On a drone, each landing leg hangs from its arm between two side plates. We need the piece that grips the arm, a 40 mm tube that must not be drilled. One piece should do for above and below the tube.

The side plates stand upright, parallel to the tube, with their inner faces 60 mm apart. They have M3 clearance holes 5.5 mm above and 5.5 mm below the tube's axis, at two places 32 mm apart along it. The plates are 4 mm thick and reach 5 mm past those places. Their screws are M3 x 8.

In a hard landing the foot pushes up with 365 N, 203 mm further out than the middle of the two places. That loads the outer place with 2.5 kN. Four legs to an aircraft, four pieces to a leg: 960 a year.

Since the tube may not be drilled, I grip it with split clamps, one pair of equal halves at each place. Each half stops 0.5 mm short of the tube's axis. The 1 mm gap between them lets two M3 screws and nuts pull them tight on the tube.

A half is 60 mm wide, to fill the space between the plates, and 7 mm along the tube, inside the 10 mm that the plates cover. The wall over the tube is 3.5 mm. The clamp screws pass 23.5 mm from the axis, in holes of only 3.2 mm, so that 1.9 mm of metal stays beside the tube.

Each end has an M3 thread for the side plate, 5.5 mm from the axis. It runs into the clamp screw's hole, which leaves 4.9 mm of thread; the M3 x 8 screw uses 4. The outer place's 2.5 kN spreads over four such screws, about 625 N each.

The profile is constant, so it is milled lying flat from 6061 and then drilled.

CAD program (CadQuery, mm):

```python
"""Leg clamp, lying flat: the tube's axis is Z, and Y points up on the half above the tube."""

import cadquery as cq

SIDES = (-1, 1)
ARM_D = 40
CLAMP_R, CLAMP_LUG, CLAMP_SPLIT = 23.5, 13, 1
LEG_CLAMP_W, LEG_CLAMP_T, LEG_CLAMP_FILLET = 60, 7, 2.1
LEG_CLAMP_SCREW_Y, LEG_CLAMP_SIDE_Z, LEG_CLAMP_HOLE = 23.5, 5.5, 3.2


def clamp_half(width, thickness, corner):
    """Half of a split clamp round the arm tube, with a screw lug on each side."""
    return (
        cq.Workplane("XY")
        .circle(CLAMP_R)
        .extrude(thickness / 2, both=True)
        .union(cq.Workplane("XY").box(width, 2 * CLAMP_LUG, thickness))
        .edges("|Z")
        .edges(
            cq.selectors.BoxSelector(
                (-CLAMP_R, CLAMP_LUG - 0.01, -thickness),
                (CLAMP_R, CLAMP_LUG + 0.01, thickness),
            )
        )
        .fillet(corner)
        .cut(cq.Workplane("XY").circle(ARM_D / 2).extrude(thickness, both=True))
        .cut(
            cq.Workplane("XY")
            .box(2 * width, width, 2 * thickness)
            .translate((0, (CLAMP_SPLIT - width) / 2, 0))
        )
    )


clamp = clamp_half(LEG_CLAMP_W, LEG_CLAMP_T, LEG_CLAMP_FILLET)
clamp = clamp.cut(
    cq.Workplane("XZ")
    .pushPoints([(s * LEG_CLAMP_SCREW_Y, 0) for s in SIDES])
    .circle(LEG_CLAMP_HOLE / 2)
    .extrude(LEG_CLAMP_W, both=True)
)
for s in SIDES:
    clamp = clamp.cut(
        cq.Workplane("YZ", origin=(s * LEG_CLAMP_W / 2, LEG_CLAMP_SIDE_Z, 0))
        .circle(3 / 2)
        .extrude(-s * (LEG_CLAMP_W / 2 - LEG_CLAMP_SCREW_Y))
    )

result = clamp
```
